A corrugated hose of 21 mm diameter runs along the outside of a robot's upper arm, a smooth painted tube 86 mm across, and has to be guided there with its centre 20 mm off the tube's surface. As shoulder and elbow bend, the hose slides lengthwise through the guide and leaves it at changing angles, loading it with little more than its own weight and friction. The guide must go anywhere along the tube without drilling it, and be shifted with a hex key and a spanner; 200 a year are needed, in clinics where arms are wiped daily.

Since the tube may not be drilled, a slit collar grips it. The collar is 16 mm wide and 4 mm thick, and one M4 screw and nut draw its 2 mm slit together. The two ears stand a quarter turn from the hose, where the key has room.

The hose runs in a sleeve of 22 mm bore, 1 mm over its own diameter, so it slides and lets both joints share its slack. The sleeve is 26 mm long, longer than the collar, to guide the hose straight. Over the last 5 mm at each end it flares to 25 mm, so the corrugations don't catch on an edge when the hose leaves at an angle.

Collar and sleeve are printed in PETG as one piece, which needs no mould for 200 a year. It is printed lying flat. The layers then run round the collar, and the screw's pull goes along them. Printed upright, the collar could split between layers. Silver paint finishes it.

CAD program (build123d, mm):

```python
"""Upper hose clamp. The hose slides in its flared sleeve, so that shoulder and elbow share the slack."""

import math
from collections import namedtuple
from build123d import *

HOSE_D = 21
CLAMP_W = 16
CLAMP_T = 4
UPPER_TUBE, FORE_TUBE = (86, 73.025), (74, 60.325)
CLEARANCE = {3: 3.4, 4: 4.5, 5: 5.5, 6: 6.6, 8: 9}
SUNK = 0.2  # countersunk heads lie this far under the face
Y = Vector(0, 1, 0)


def sin(a):
    return math.sin(math.radians(a))


def tan(a):
    return math.tan(math.radians(a))


def facing(origin, z_dir, x_dir=None):
    """A place whose z axis points along z_dir."""
    return Location(Plane(origin=origin, x_dir=x_dir, z_dir=z_dir))


def segments(points, closed=True):
    """Lines and arcs (start, end, centre) through corners (x, y) or (x, y, size): a positive size rounds the corner, a negative one chamfers it."""
    flat, ends = [Vector(*p[:2]) for p in points], []
    for k, (here, point) in enumerate(zip(flat, points)):
        size = point[2] if len(point) > 2 else 0
        if not size:
            ends.append((here, here, None))
            continue
        back, on = (flat[k - 1] - here).normalized(), (flat[(k + 1) % len(flat)] - here).normalized()
        half = back.get_angle(on) / 2
        cut = size / tan(half) if size > 0 else -size
        ends.append((here + back * cut, here + on * cut, here + (back + on).normalized() * (size / sin(half)) if size > 0 else None))
    run = [s for corner, following in zip(ends, ends[1:] + ends[:1]) for s in (corner, (corner[1], following[0], None))]
    return [s for s in (run if closed else run[:-1]) if (s[1] - s[0]).length > 1e-6]


def outline(points, plane=Plane.XY):
    """The sketch inside those corners."""
    with BuildSketch(plane) as sketch:
        with BuildLine():
            for a, b, centre in segments(points):
                if centre is None:
                    Line(a, b)
                else:
                    ThreePointArc(a, centre + ((a + b) / 2 - centre).normalized() * (a - centre).length, b)
        make_face()
    return sketch.sketch


def section(points):
    """Half a round piece, (radius, z), to revolve about z."""
    return outline(points, Plane.XZ)


Bore = namedtuple("Bore", "place d depth kind tap thread sink", defaults=("through", 0, 0, 0))


def clearance(places, m, depth, countersunk=False):
    return [Bore(p, CLEARANCE[m], depth, sink=2.24 * m + 2 * SUNK if countersunk else 0) for p in places]


def drill(bores):
    """Cuts the holes from the part that is being built."""
    for size in dict.fromkeys(b[1:] for b in bores):
        d, depth, kind, tap, thread, sink = size
        mouth = (tap or d) / 2
        shape = [(0, 1.5), (sink / 2 + 1.5, 1.5), (mouth, mouth - sink / 2)] if sink else [(0, 1), (mouth, 1)]
        if "blind" in kind:
            shape += [(mouth, -thread), (d / 2, -thread)] * bool(tap) + [(d / 2, -depth), (0, -depth - d / 2 / tan(59))]
        else:
            end = -depth - (kind != "flat") / 2
            shape += [(mouth, end), (0, end)]
        cutter = Solid.revolve(section(shape).face(), 360, Axis.Z)
        with Locations(*[b.place for b in bores if b[1:] == size]):
            add(cutter, mode=Mode.SUBTRACT)


CLAMP_SLIT, CLAMP_EAR, CLAMP_EYE, GUIDE_SLEEVE = 2, 7, 20, 10
CLAMP_EARS = {UPPER_TUBE: Rot(0, 0, 90), FORE_TUBE: Location()}


def clamp_screw(tube):
    return CLAMP_EARS[tube] * facing((-tube[0] / 2 - CLAMP_T - 6, CLAMP_SLIT / 2 + CLAMP_EAR, 0), Y)


def collar(tube):
    """Slit, round an arm tube, with two ears for its screw."""
    r = tube[0] / 2
    with BuildPart() as part:
        with BuildSketch():
            Circle(r + CLAMP_T)
            with Locations(CLAMP_EARS[tube] * Pos(-r - 8, 0)):
                RectangleRounded(17, 2 * CLAMP_EAR + CLAMP_SLIT, 1.5)
                Rectangle(20, CLAMP_SLIT, mode=Mode.SUBTRACT)
            Circle(r, mode=Mode.SUBTRACT)
        extrude(amount=CLAMP_W / 2, both=True)
        drill(clearance([clamp_screw(tube)], 4, 2 * CLAMP_EAR + CLAMP_SLIT))
    return part.part


def eye_place(tube):
    return Pos(tube[0] / 2 + CLAMP_EYE, 0, 0)


def hose_eye(bore):
    """bore: (radius, z) from below."""
    with BuildPart() as part:
        revolve(section([*bore, (HOSE_D / 2 + CLAMP_T, bore[-1][1]), (HOSE_D / 2 + CLAMP_T, bore[0][1])]), Axis.Z)
    return part.part


def hose_clamp(tube, eye):
    with BuildPart() as part:
        add(collar(tube))
        with Locations((tube[0] / 2 + CLAMP_T / 2, 0, 0)):
            Box(CLAMP_EYE - HOSE_D / 2 - CLAMP_T, 12, CLAMP_W, align=(Align.MIN, Align.CENTER, Align.CENTER))
        with Locations(eye_place(tube)):
            add(eye)
    return part.part


r, low, high = HOSE_D / 2 + 0.5, -CLAMP_W / 2, CLAMP_W / 2 + GUIDE_SLEEVE

result = hose_clamp(UPPER_TUBE, hose_eye([(r + 1.5, low), (r, low + 5), (r, high - 5), (r + 1.5, high)]))
```
